- Passes a child's finger press through a housing wall to a small switch.
- Datum: axis of the wall's hole, at the wall's inner face.
- Wall 1.5 mm thick, hole 5.6 mm across.
- The switch's plunger rests 1.2 mm inside the datum and moves 0.3 mm inward; a dome returns it. Its tip is 2.6 x 1 mm, centred 0.9 mm below the hole's axis and 0.7 mm to one side.
- The housing's ceiling is 3.5 mm above the axis.
- It goes in from inside the housing, before the board with the switch, and must not come out through the hole.
- Used indoors, in classrooms, many times a lesson.
- Needed: 5,000 a year.

With only 0.3 mm of switch travel, the button must sit close to the plunger without pressing on it. A loose, captive pin does this, and the switch's own dome returns it.

A flange, 6.6 mm across and 0.8 mm thick, lies between wall and plunger and leaves about 0.3 mm of free play. It overlaps the hole by 0.5 mm all round, and still by 0.3 mm when the button is pushed to one side, so it can't come out. It is wide enough to cover the off-centre plunger, and it clears the ceiling by 0.2 mm.

The shank is 5.2 mm across, 0.2 mm clear of the hole on each side. The whole button is 3.9 mm long. It stands about 1.2 mm out of the wall at rest and 0.9 mm when pressed, so the finger always feels it. Its outer edge is rounded to 1 mm.

The part is injection-moulded ABS, parted and gated at the flange, where the gate mark stays hidden.

The model, in FreeCAD:

```python
"""Button. Its flange's inner face lies at z = 0, which at rest is 1.2 mm inside the wall's inner face, and +z points out through the hole."""

import math

import FreeCAD as App
import Part
from FreeCAD import Vector

WALL = 1.5
DRAFT = 0.7
PLAY = 0.2
CASE_W = 67
BUTTON_D = 5.2
BUTTON_PROUD = 1.1
BUTTON_EDGE = 1
BUTTON_FLANGE_D = 6.6
BUTTON_FLANGE_T = 0.8
BUTTON_FREE = 0.3
BUTTON_X = CASE_W / 2 - WALL - PLAY - BUTTON_FREE - BUTTON_FLANGE_T

top = CASE_W / 2 + BUTTON_PROUD - BUTTON_X
height = top - BUTTON_FLANGE_T
top_radius = BUTTON_D / 2 - height * math.tan(math.radians(DRAFT))

flange = Part.makeCylinder(BUTTON_FLANGE_D / 2, BUTTON_FLANGE_T)
stem = Part.makeCone(BUTTON_D / 2, top_radius, height, Vector(0, 0, BUTTON_FLANGE_T))
button = flange.fuse(stem).removeSplitter()
top_edges = [e for e in button.Edges if e.CenterOfMass.z > top - 0.01]
button = button.makeFillet(BUTTON_EDGE, top_edges)

result = button
Part.show(result)
```
